- Receives the outlet valve of a lift-out spray tank and leads the liquid to a pump's suction hose.
- Datum: underside of the 2 mm beam that carries it, on the valve's axis; z up.
- The valve comes down from above and may arrive 1.2 mm off centre. Its nose is 19.8 mm in diameter, with an O-ring (16.8 mm groove, 2 mm cord) at z = -22 and a 14 mm tip at z = -31.
- A 26 mm sleeve round the nose must be stopped at z = -6; that opens the valve.
- The hose tail has an M12 × 1.5 thread, 6 mm long, with a captive seal. It points forward at z = -38.
- Nearly no pressure: 0.05 bar. Liquid: farm chemicals in water.
- As little as possible should stay behind.
- 600 a year.

Everything here lies round one axis, so I turn it from acetal, which cuts cleanly, takes threads and stands up to water. Only the side port and the screw holes are added afterwards.

The mouth is a funnel that narrows from 34 to 22 mm over 9 mm. It catches the 14 mm tip with room to spare, and the 26 mm sleeve lands on the cone exactly 6 mm down. Below it a 20 mm bore seals the O-ring: the ring stands 20.8 mm across, so its cord is squeezed by 0.4 mm, or 20 %.

The bore ends 44 mm down. The 12 mm port spans 32 to 44 mm, so it starts just under the valve's tip and ends level with the floor, and little liquid stays behind.

The body is 40 mm in diameter. A flat spot gives the hose tail's seal a face and leaves 8 mm of wall for its 6 mm thread. A 56 mm flange, 16 mm thick, takes two M4 screws from above the beam.

The model, in build123d:

```python
"""Sump."""

import math
from build123d import *

BEAM_TOP = -222
BEAM_T = 2
PORT_H = -262
SUMP_D, SUMP_END, SUMP_BORE, SUMP_DEPTH, SUMP_SCREW_X, SUMP_PORT = 40, -272, 20, 44, 22.5, 12
SUMP_FLANGE, SUMP_FUNNEL, SUMP_THROAT = (56, 16), 34, (22, 9)


def tan(degrees):
    return math.tan(math.radians(degrees))


def outline(corners, plane=Plane.XY):
    """A closed outline through corners (u, v) or (u, v, radius)."""
    with BuildSketch(plane) as sketch:
        Polygon(*[c[:2] for c in corners], align=None)
        for u, v, *radius in corners:
            if radius and radius[0]:
                fillet(sketch.vertices().sort_by_distance((u, v, 0))[0], radius[0])
    return sketch.sketch


def disc(diameter, plane):
    with BuildSketch(plane) as sketch:
        Circle(diameter / 2)
    return sketch.sketch


def turned(profile):
    """The half section of a round piece, from (diameter, z) corners."""
    return outline([(d / 2, z, *r) for d, z, *r in profile], Plane.XZ)


def bore(diameter, start, way, depth, mode=Mode.SUBTRACT):
    """A round hole, or with Mode.ADD a round boss, in the piece that is being built."""
    extrude(disc(diameter, Plane(start, z_dir=way)), depth, dir=way, mode=mode)


def drilled(diameter, start, way, depth):
    """A blind hole that ends in the drill's point."""
    section = turned([(0, 0), (diameter, 0), (diameter, depth), (0, depth + diameter / 2 / tan(59))])
    revolve(Plane(start, z_dir=way) * section, Axis(start, way), mode=Mode.SUBTRACT)


DOWN = (0, 0, -1)
FORE = (0, 1, 0)
BEAM_UNDER = BEAM_TOP - BEAM_T
SUMP_H, SUMP_PORT_Z, SUMP_TAP = BEAM_UNDER - SUMP_END, PORT_H - BEAM_UNDER, 10
SUMP_INSIDE = [(SUMP_FUNNEL, 0), (SUMP_THROAT[0], -SUMP_THROAT[1]), (SUMP_BORE, -SUMP_THROAT[1] - 3), (SUMP_BORE, -SUMP_DEPTH)]
SUMP_OUTSIDE = [(SUMP_D, -SUMP_H), (SUMP_D, -SUMP_FLANGE[1]), (SUMP_FLANGE[0], -SUMP_FLANGE[1]), (SUMP_FLANGE[0], 0)]

with BuildPart() as sump:
    revolve(turned(SUMP_INSIDE + [(0, -SUMP_DEPTH), (0, -SUMP_H)] + SUMP_OUTSIDE), Axis.Z)
    bore(SUMP_PORT, (0, 0, SUMP_PORT_Z), FORE, SUMP_D)
    bore(SUMP_PORT + 4, (0, SUMP_D / 2 - 2, SUMP_PORT_Z), FORE, SUMP_D)
    for y in (-SUMP_SCREW_X, SUMP_SCREW_X):
        drilled(3.3, (0, y, 0), DOWN, SUMP_TAP + 3)
        bore(4, (0, y, 0), DOWN, SUMP_TAP)

result = sump.part
```
